Please design the lid that shuts a toothed belt's two ends into their clamp, before the carriage is put on top. Datum: centre of the clamp's upper face.

The clamp is 35.6 x 100 mm, with a crossbar 68 mm across its middle. The belt, 25 mm wide, lies along it and stands 0.28 mm proud until the lid is closed. Two M3 threads wait at (±29.5, 0). Later six M4 screws pass down from the carriage at x = ±14.8, y = 0 and ±40, and two 4 mm dowels stand up through the lid at (±23, 0). The carriage has a pocket for the lid, 36 x 101 mm with a crossbar 73 x 15 mm; its floor is 3 mm above the clamp and presses the lid down. Nothing may stand above that floor. Dry indoor use, 800 a year.

At first two screws hold the lid, and they need only keep the slack belt's teeth in their grooves. They cannot press it flat over 100 mm: 0.4 MPa on the belt's back already bends the lid's ends up by 0.28 mm, and squeezing the polyurethane that far takes several times as much. The carriage's floor and the six M4 screws do that later. The lid is steel, to bend as little as it can in this height: 3 mm S235, the height of the pocket, laser-cut and zinc plated. The outline is a cross, 35 x 100 mm with a 72 x 14 mm bar, 0.5 mm inside the pocket all round.

The two M3 screws sit in the bar, outside the belt. They are countersunk, so the carriage can lie flat on top.

The four outer M4 screws pass 14.8 mm from the centre line, and the edge is at 17.5 mm. A round 4.5 mm hole would leave under half a millimetre of metal there, so they get open notches. The middle pair falls in the wide bar and has plain holes. The dowel holes are 4.3 mm: the dowels locate the carriage, not the lid. All round holes are drilled in a jig.

CAD program (FreeCAD, mm):

```python
"""Clamp lid. Shuts the belt's ends in the clamp before the carriage goes on."""

import math
import FreeCAD as App
import Part
from FreeCAD import Vector

CLEARANCE = {3: 3.4, 4: 4.5, 5: 5.5}
PITCH = 5
BELT_W = 25
CLAMP_SCREW = (BELT_W / 2 + 2.3, 8 * PITCH)
CLAMP_L = 100
CLAMP_DOWEL_X = 23
LID_SCREW_X = 29.5
LID_W = 35
LID_T = 3
LID_BAR = (72, 14)
LID_R = 3
LID_SINK_D, LID_DOWEL_D = 6.8, 4.3
SIDES = (1, -1)


def pair(x, y):
    return [(x, y), (-x, y)]


CLAMP_SCREWS = [(side * CLAMP_SCREW[0], side * k * CLAMP_SCREW[1]) for side in SIDES for k in (-1, 0, 1)]
CLAMP_DOWELS, LID_SCREWS = pair(CLAMP_DOWEL_X, 0), pair(LID_SCREW_X, 0)


def symmetric(half):
    """A face from the corners of its right half, listed upward."""
    corners = half + [(-x, y) for x, y in reversed(half)]
    points = [Vector(x, y, 0) for x, y in corners]
    return Part.Face(Part.makePolygon(points + points[:1]))


def holes(part, spots, *steps, lead_in=0):
    """Cuts stepped holes, each step a (diameter, depth), into the top of the part."""
    for x, y in spots:
        for d, depth in steps:
            part = part.cut(Part.makeCylinder(d / 2, depth, Vector(x, y, LID_T - depth)))
        if lead_in:
            r = steps[0][0] / 2
            part = part.cut(Part.makeCone(r, r + lead_in, lead_in, Vector(x, y, LID_T - lead_in)))
    return part


def lid_outline():
    """A cross."""
    x, y, bar_x, bar_y = (size / 2 for size in (LID_W, CLAMP_L, *LID_BAR))
    return symmetric([(x, -y), (x, -bar_y), (bar_x, -bar_y), (bar_x, bar_y), (x, bar_y), (x, y)])


def notch(x, y):
    """A slot from a clamp screw out through the lid's side."""
    r = CLEARANCE[4] / 2
    out = Vector(math.copysign(CLEARANCE[4], x), 0, 0)
    low, high = Vector(x, y - r, 0), Vector(x, y + r, 0)
    arc = Part.Arc(low, Vector(x - math.copysign(r, x), y, 0), high).toShape()
    sides = Part.makePolygon([high, high + out, low + out, low])
    return Part.Face(Part.Wire([arc] + sides.Edges)).extrude(Vector(0, 0, LID_T))


def lid_blank():
    """The lid's outline, with a notch for each of the four outer clamp screws."""
    blank = lid_outline().extrude(Vector(0, 0, LID_T))
    corners = [e for e in blank.Edges if e.BoundBox.ZLength > LID_T / 2]
    blank = blank.makeFillet(LID_R, corners)
    return blank.cut([notch(x, y) for x, y in CLAMP_SCREWS if y])


lid = lid_blank()
lid = holes(lid, pair(CLAMP_SCREW[0], 0), (CLEARANCE[4], LID_T))
lid = holes(lid, CLAMP_DOWELS, (LID_DOWEL_D, LID_T))
lid = holes(lid, LID_SCREWS, (CLEARANCE[3], LID_T), lead_in=(LID_SINK_D - CLEARANCE[3]) / 2)

result = lid.removeSplitter()
Part.show(result)
```
